- Guides a lock's sliding parts, takes the deadbolt's end load into the case and holds up the cover.
- Heights from the case's room face, along the post: floor 0–1.9 and a stiffening plate 1.9–4.94, both with a 5.1 hole.
- Two bolt plates, joined, at one of the two posts: 8.85–11.13 and 14.88–17.16, each with a 6.3 wide slot that slides past the post; the lower one needs support from below. Under the end load they push this post with about 440 N in all, at right angles to the tumbler's push.
- Tumbler: 11.3–14.7, also with a 6.3 slot; pushes sideways with about 510 N, or 490 N at the post with the bolt plates.
- A side load on the bolt presses its plates down with about 270 N.
- Cover: inner face at 24.48, held here by an M3 × 8 countersunk screw that enters 6.2 deep.
- On the room face, nothing may stand out more than 1.5.
- The maker has no welding.
- Two per lock, 120,000 a year.

This is a stepped pin that must be fixed for good without welding. Cold heading suits its shape and number, and soft C10C lets the end be riveted over; it is zinc plated.

A 5 mm spigot passes through plate and floor and is set to a 7 mm head, 0.9 high. An 8.4 collar clamps the plate and ends at 8.645, so the lower bolt plate slides 0.2 above it and rests on it under a side load.

Above the collar the shank is 6 mm, with 0.15 play on each side in the slots. Its root sees 510 × 4.36 / 21.2 = 105 MPa, taken as a cantilever, at the post without bolt plates. At the other, 490 N from the tumbler and 440 N from the plates, at right angles and at the same mean height, make 660 N, and the root sees 660 × 4.36 / 21.2 = 136 MPa. The clamped joint below is loaded harder and should be proved by test.

The M3 thread is 8 deep. The drill's full diameter ends at 14.98, just above the tumbler, and only its point reaches 0.75 lower, so the shank is nearly solid where the tumbler's load comes on.

The model, in CadQuery:

```python
"""Post."""

import cadquery as cq

SHEET = 1.9
DEPTH = 27
SLIP = 0.1
SCREW_D = 3
TAP_DRILL = 2.5
TAP_MOUTH = 3.4
TAP_DEPTH = 8
TAP_ROOM = 1.5
COVER_T = 1.52
COVER_Z = DEPTH - 1 - COVER_T  # its inner face
MID = (COVER_Z + COVER_T) / 2  # middle of the tumbler's thickness
TONGUE_T = 3.75
TAIL_T = 2.28
TAIL_ZS = (MID - TONGUE_T / 2 - TAIL_T, MID + TONGUE_T / 2)
POST_D, POST_COLLAR, POST_SPIGOT, POST_HEAD, POST_HEAD_H = 6, 8.4, 5, 7, 0.9
POST_STEP = TAIL_ZS[0] - 2 * SLIP
BED_T = 3.04


def turned(profile):
    """A round solid from corners (r, z)."""
    return cq.Workplane("XZ").polyline(profile).close().revolve(360, (0, 0), (0, 1))


def tapped_hole(depth=TAP_DEPTH):
    """A blind M3 hole with a chamfered mouth, up from z = 0."""
    return turned([(0, 0), (TAP_MOUTH / 2, 0), (SCREW_D / 2, (TAP_MOUTH - SCREW_D) / 2), (SCREW_D / 2, depth),
                   (TAP_DRILL / 2, depth), (TAP_DRILL / 2, depth + TAP_ROOM), (0, depth + TAP_ROOM + 0.3 * TAP_DRILL)])


POST_PROFILE = [(POST_SPIGOT / 2, SHEET + BED_T), (POST_COLLAR / 2, SHEET + BED_T), (POST_COLLAR / 2, POST_STEP),
                (POST_D / 2, POST_STEP), (POST_D / 2, COVER_Z), (0, COVER_Z)]

post = turned([(0, -POST_HEAD_H), (POST_HEAD / 2 - 0.6, -POST_HEAD_H), (POST_HEAD / 2, 0), (POST_SPIGOT / 2, 0), *POST_PROFILE])
post = post.cut(tapped_hole().rotate((0, 0, 0), (1, 0, 0), 180).translate((0, 0, COVER_Z)))

result = post
```
